A bait boat's hatch is held shut by one captive M3 thumb screw near its after edge. Between hatch and deck there we need a spacer that takes the screw's pull, so that the thin hatch doesn't bow, and that sets how far the seal is squeezed.

Take the deck's surface as datum. The inside of the hatch's crown is 11.9 mm above it. The crown's after wall is 4.3 mm from the screw's axis at that height, and 5.1 mm at 8.5 mm up. The spacer stays on the ABS hatch when it opens.

The screw carries a retaining washer, 5.5 mm across and 0.5 thick, which lies 0.6 mm above the deck when shut. It must be free to rise at least 4 mm as the screw is undone. A finger-tight screw pulls about 150 N. We build 300 boats a year, with one each.

This is a short column in compression, bonded to an ABS hatch, so I print it in ABS. At 11.8 mm high it leaves 0.1 mm for the adhesive, and its foot meets the deck as the stop that fixes the seal's squeeze.

The retaining washer needs a 6 mm bore, 7.5 mm deep from the foot. From its shut place the washer can rise 6.4 mm, more than the 4 mm asked. Above that a 3.4 mm hole passes the screw, and the step between the two keeps the washer, and so the screw, in the hatch.

The outside is 9 mm across round the bore, for 1.5 mm of wall. At the top it would touch the crown's after wall, 4.3 mm away, so from 8.5 mm up it tapers to 6.4 mm. That top ring has 23 mm², and 150 N gives 6.5 MPa. It is printed upside down, with the bore opening upward, so the bore needs no support.

CAD program (build123d, mm):

```python
"""Hatch post. Takes the thumb screw's pull and sets the gasket's squeeze; the screw's retainer rides in its bore."""

from build123d import *

M3_CLEAR = 3.4
BOND_LINE = 0.1
COAMING_Z = 6.4
HATCH_WALL = 2.2
HATCH_TOP = 20.5
POST_FOOT_D, POST_TOP_D, POST_BORE, POST_BORE_DEPTH = 9, 6.4, 6, 7.5


def section(*points):
    """Half of a round piece's section, as (radius, z), to revolve about z."""
    return Face(Wire.make_polygon([(r, 0, z) for r, z in points]))


height = HATCH_TOP - HATCH_WALL - BOND_LINE - COAMING_Z
with BuildPart() as part:
    revolve(section((POST_BORE / 2, 0), (POST_FOOT_D / 2, 0), (POST_FOOT_D / 2, POST_BORE_DEPTH + 1), (POST_TOP_D / 2, height), (M3_CLEAR / 2, height),
                    (M3_CLEAR / 2, POST_BORE_DEPTH), (POST_BORE / 2, POST_BORE_DEPTH)))

result = part.part
```
